The front of a mortar print head needs a cover against splashes. Datum is the nozzle's axis and the arm's lower chord. Behind the cover are a block 84 mm wide, whose front is 56 mm from the axis and whose underside is 237 mm up, and a 38 mm pipe running down from it to a pipe clamp at −131 mm. Four M5 spacers are there to take the cover: they end 59.3 mm in front of the axis, 34 mm to each side, at heights of −20 and 105 mm. A hose and a sensor enter from the sides at 393 mm and must stay free, as must the pipe clamp. Every evening the cover comes off so that the head can be washed. A safety rope passes 74 mm in front of the axis. Yearly need is 20.

Little room is left in front: the spacers end 3 mm ahead of the block, and the rope is 15 mm further on. So the front is a plain flat sheet, with only low screw heads on it.

I fold it from 1.52 mm 5052 into a shallow channel, 98 mm wide. Inside that leaves 5 mm on each side of the block. The sides reach back about 26 mm. They stiffen the sheet and leave the rest of the head open from the side. It is 380 mm high, from −78 to 302 mm, clear of the pipe clamp below and of hose and sensor above.

Four 5.5 mm holes match the spacers, so four screws free it each evening. The blank is laser-cut, its edges are dressed by hand before folding, since it is handled daily, and it is powder-coated.

CAD program (build123d, mm):

```python
"""Head cover. X = 0 is the nozzle's axis; Y = 0 is the inside of the front, 59.3 mm ahead of that axis, with Y toward the head; Z = 0 is the lower edge, 78 mm below the arm's lower chord."""

from build123d import *

CLEAR = {3: 3.4, 4: 4.5, 5: 5.5, 6: 6.6, 8: 9, 10: 11, 12: 13.5, 16: 18}
COVER_T = 1.52
COVER_R = 2
HEAD_COVER = (98, 26, 380)
HEAD_COVER_Z = -78
COVER_POSTS = [(x, z) for x in (-34, 34) for z in (-20, 105)]  # the four spacers: sideways from the nozzle's axis, and up from the arm's lower chord


def folded(line, thickness, radius, width):
    """Sheet whose middle follows that line in XY, bent to that inside radius, from z = 0 up."""
    with BuildPart() as sheet:
        with BuildSketch():
            with BuildLine():
                FilletPolyline(*line, radius=radius + thickness / 2)
            trace(line_width=thickness)
        extrude(amount=width, dir=(0, 0, 1))
    return sheet.part


HEAD_COVER_LINE = [(side * (HEAD_COVER[0] - COVER_T) / 2, y) for side, y in ((-1, HEAD_COVER[1]), (-1, -COVER_T / 2), (1, -COVER_T / 2), (1, HEAD_COVER[1]))]

with BuildPart() as cover:
    add(folded(HEAD_COVER_LINE, COVER_T, COVER_R, HEAD_COVER[2]))
    with Locations(*[Plane.XZ * Pos(x, z - HEAD_COVER_Z) for x, z in COVER_POSTS]):
        Cylinder(CLEAR[5] / 2, 4 * COVER_T, mode=Mode.SUBTRACT)

result = cover.part
```
